In a pool robot's pump, a motor inside the dry hull turns a ring magnet, and this drags a second ring and the impeller round outside the wall. The part wanted joins motor shaft and inner ring. Heights are from the pool floor, in mm.

- Motor: mounting face at 212, screw heads up to 216.4. The shaft is 5 across and ends at 236, with a flat from 222 up.
- Inner ring: 20 outside, 14 bore, 18 long, six poles. It must stand at 252 to 270, level with the outer ring.
- Hull nose round it: bore 22.6 at its closed end, at 273.
- 3,200 rpm; 0.11 N m at work, 0.4 N m when the magnets slip.
- Must come off the shaft for repair.
- Dry air; 3,000 a year.

The ring's six poles need steel behind them to close their flux, so the carrier is steel and not aluminium. Free-cutting bar suits a small turned part, and zinc plating is enough in dry air.

The body is 16 mm across and runs from 219 to 270, clear of the motor's screws and 3 mm short of the nose's end. At 252 it steps down to 13.94 mm. The step sets the ring's height, and the 0.03 mm left all round is for glue. At slip, 0.4 N m on a radius of 7 mm is 57 N over 792 mm², only 0.07 MPa in the joint.

The bore is 5 mm and 19 mm deep, so the shaft ends 2 mm before its floor and the height can be set on assembly. One M3 set screw at 228 bears on the shaft's flat. It takes 160 N at slip, and lets the carrier come off.

The part in build123d (millimetres):

```python
"""Magnet carrier."""

import math
from functools import cache
from build123d import *

FINE = 0.6  # least draft: bosses, ribs and deep walls
MOTOR_SHAFT = 5
CARRIER_D, CARRIER_SEAT_D, CARRIER_Z, CARRIER_BORE_L, SET_SCREW_Z = 16, 13.94, 219, 19, 228
TURBINE_RING_Z = 252
TURBINE_RING_H = 18


def tan(degrees):
    return math.tan(math.radians(degrees))


def level(z, down=False):
    return Plane((0, 0, z), x_dir=(1, 0, 0), z_dir=(0, 0, -1 if down else 1))


def end_plane(x, back=False):
    """Faces along +x, or back; its own x runs across the robot, its own y is the height."""
    s = -1 if back else 1
    return Plane((x, 0, 0), x_dir=(0, s, 0), z_dir=(s, 0, 0))


def post(d, z0, z1, draft=FINE):
    """A boss or hole of diameter d at z0; it widens toward z1, or narrows if the draft is negative."""
    height = abs(z1 - z0)
    if not draft:
        return Solid.make_cylinder(d / 2, height, level(z0, z1 < z0))
    return Solid.make_cone(d / 2, d / 2 + height * tan(draft), height, level(z0, z1 < z0))


def turned(points):
    """A body of revolution about z through (radius, z)."""
    with BuildPart() as body:
        with BuildSketch(Plane.XZ):
            Polygon(*points, align=None)
        revolve(axis=Axis.Z)
    return body.part


@cache
def make_magnet_carrier():
    r, seat, top = CARRIER_D / 2, CARRIER_SEAT_D / 2, TURBINE_RING_Z + TURBINE_RING_H
    with BuildPart() as carrier:
        add(turned([(MOTOR_SHAFT / 2 + 0.4, CARRIER_Z), (r - 0.5, CARRIER_Z), (r, CARRIER_Z + 0.5), (r, TURBINE_RING_Z), (seat, TURBINE_RING_Z), (seat, top - 0.5), (seat - 0.5, top),
                    (0, top), (0, CARRIER_Z + CARRIER_BORE_L), (MOTOR_SHAFT / 2, CARRIER_Z + CARRIER_BORE_L), (MOTOR_SHAFT / 2, CARRIER_Z + 0.4)]))
        add(end_plane(0) * Pos(0, SET_SCREW_Z) * post(3, 0, r, 0), mode=Mode.SUBTRACT)
    return carrier.part


result = make_magnet_carrier()
```
